Gas is let into an analyzer's measuring volume through valves set by hand. This part is the moving stem of such a valve, 1,800 a year. Heights are from the top of the valve's jet.

- Jet: PCTFE, bore 2.00 mm, 2.75 mm long, above a 2.5 mm passage.
- Opening: none in the first turn, about 0.002 mm² after three turns and 0.007 mm² after six. The eighth and last turn leaves the jet free for purging.
- Bonnet, 316L: 3.5 mm bore up to 9.5, crossed by a 1.5 mm gas inlet at 1.0. Above it is an M5 × 0.5 thread from 11.4 to 22.2.
- A 2 × 1 mm O-ring must seal in the bore, below the greased thread.
- Nut over the bonnet: inner face at 22.2, hole 3.8 mm. It must lift off over the grip.
- Grip: 3.5 mm outside, with a 2.00 mm hole 5 mm deep. Its lower end stands at 33.7 when shut.
- Vacuum to 1.33 bar absolute; 70 °C bake-out.

An opening of 0.002 mm² round a 2 mm tapered pin would be a clearance of 0.002/(π × 2) = 0.0003 mm, which cannot be kept centred. So the pin is ground to 2.02 mm, tight in the jet, and gas passes only along one flat.

The flat starts 0.5 mm below the closing cone, so the first turn stays shut. It falls 1 in 100. After three turns it is 0.01 mm deep at the jet's top and 0.28 mm wide: ⅔ × 0.28 × 0.01 = 0.0019 mm². The pin is 3.5 mm long, and eight turns lift it 4 mm, clear of the jet. A chamfer leads it back.

The O-ring's groove stays above the gas inlet over the whole travel, so the ring never crosses the hole's edge. The M5 thread is 6 mm long and always fully engaged. Its upper shoulder stops on the nut, while the 2.8 mm stem passes through. The grip is pressed on a knurled 2.02 mm peg.

Aged 17-4PH bar is hard enough to grind cleanly. Run dry, it would still gall in the 316L bonnet, so the thread must always be greased. The stem is turned, then flat and pin are ground in one setting.

CAD program (CadQuery, mm):

```python
"""Needle, drawn four turns open; z = 0 lies 8.2 mm above the jet's top."""

import cadquery as cq

UNDERCUT = 1
BREAK = 0.3
GLAND = 0.75
GROOVE_W = 1.3
BONNET_TOP = 14
STEM_D = 2.8
STEM_TOP = 27.5
BONNET_BORE = 3.5
SPINDLE_D = 5
SPINDLE_L = 6
SPINDLE_ROOT = 4.35
NEEDLE_DOWN = 2
NEEDLE_UP = 2
PISTON_D, PISTON_LIP, SHANK_D, SHANK_L = 3.45, 1, 2.6, 2
JET_TOP = -8.2
PIN_D, PIN_L, SHUT_L, FLAT_SLOPE = 2.02, 3.5, 0.5, 1 / 100
PEG_D, PEG_L, PEG_TIGHT = 2, 4, 0.02  # knurled
REAR = (0, 1, 0)


def thread(d, start, end, under=UNDERCUT):
    """Outline of a male thread, chamfered to its root at both ends."""
    return [(d - under, start), (d, start + under / 2), (d, end - under / 2), (d - under, end)]


def collar(d, start, end, edge=BREAK):
    """Outline of a plain diameter with both edges broken."""
    return thread(d, start, end, 2 * edge)


def groove(land, bore_d, start):
    """Outline of the groove for an O-ring that seals in a bore."""
    return [(land, start), (bore_d - 2 * GLAND, start), (bore_d - 2 * GLAND, start + GROOVE_W), (land, start + GROOVE_W)]


SEATING_Z, SHOULDER_Z = JET_TOP + NEEDLE_DOWN, BONNET_TOP - NEEDLE_UP
PIN_Z, PISTON_Z, STEM_GROOVE = SEATING_Z - PIN_L, SEATING_Z + SHANK_L, SEATING_Z + SHANK_L + PISTON_LIP
FLAT = cq.Plane(origin=(PIN_D / 2, 0, SEATING_Z - SHUT_L), xDir=REAR, normal=(1, 0, -FLAT_SLOPE))
PIN_LINE = [*collar(PIN_D, PIN_Z, 0)[:2], (PIN_D, SEATING_Z), (SHANK_D, SEATING_Z + BREAK), (SHANK_D, PISTON_Z), *collar(PISTON_D, PISTON_Z, 0)[:2]]
SPINDLE_LINE = [(PISTON_D, SHOULDER_Z - SPINDLE_L), *thread(SPINDLE_D, SHOULDER_Z - SPINDLE_L, SHOULDER_Z, SPINDLE_D - SPINDLE_ROOT)]
STEM_LINE = [(STEM_D, SHOULDER_Z), (STEM_D, STEM_TOP)]
PEG_LINE = [(PEG_D + PEG_TIGHT, STEM_TOP), *collar(PEG_D + PEG_TIGHT, STEM_TOP, STEM_TOP + PEG_L)[2:]]


def section(line):
    """The half section between an outline and the z axis."""
    points = [(0, line[0][1]), *[(d / 2, z) for d, z in line], (0, line[-1][1])]
    return cq.Workplane("XZ").polyline(points).close()


needle = section(
    PIN_LINE + groove(PISTON_D, BONNET_BORE, STEM_GROOVE) + SPINDLE_LINE + STEM_LINE + PEG_LINE
).revolve(360, (0, 0, 0), (0, 1, 0))

# metering flat
needle = needle.cut(
    cq.Workplane(FLAT)
    .center(0, BREAK - PIN_L)
    .box(PIN_D, PIN_L, BREAK, centered=(True, False, False))
)

result = needle
```
